A bar load cell weighs feed trays on a raft, and must touch its neighbours only at its ends. One of these parts goes under the fixed end, above a 3 mm base plate, and one on the live end, below a 2 mm sheet cradle. Both gaps are 5 mm.

The cell is 12.7 mm wide and 80 mm long. At each end it has two M4 threads, 5 and 20 mm from the end, and its thinned, bending part begins 31 mm from the end. The load is 20 N of tray plus the cradle, and may stand off centre. The place is splashed with brackish water. Each robot has two, so 20 are made a year.

If the spacer touched the thinned part of the cell, it would stiffen it and falsify the weight. It therefore stops 26 mm from the cell's end, 6 mm past the second screw and 5 mm short of the bending part. At the other side it runs 5 mm beyond the cell's end.

It is 24 mm wide, almost twice the cell, which gives the thin cradle a broader seat when a tray stands off centre. The thickness is the 5 mm gap, and the two 4.5 mm holes pass the M4 screws. The plan is the same for both ends, so one part serves twice, turned round.

PETG takes no harm from brackish water and keeps the metal of cradle and base off the cell. It is printed flat and solid, so the screws clamp on full material and the two faces stay parallel.

CAD program (CadQuery, mm):

```python
"""Scale spacer, as it lies on the cell's live end: y = 0 is the middle of the cradle, the cell runs from its end at y = -7 toward -y, and its top is z = 0."""

import cadquery as cq

CLEAR = {3: 3.4, 4: 4.5, 5: 5.5}  # clearance holes
CELL_LIVE = (-12, -27)
SPACER_H = 5

y_min, y_max = CELL_LIVE[1] - 6, CELL_LIVE[0] + 10

result = (
    cq.Workplane("XY")
    .center(0, (y_min + y_max) / 2)
    .rect(24, y_max - y_min)
    .extrude(SPACER_H)
    .edges("|Z")
    .fillet(3)
    .cut(
        cq.Workplane("XY")
        .pushPoints([(0, y) for y in CELL_LIVE])
        .circle(CLEAR[4] / 2)
        .extrude(SPACER_H)
    )
)
```
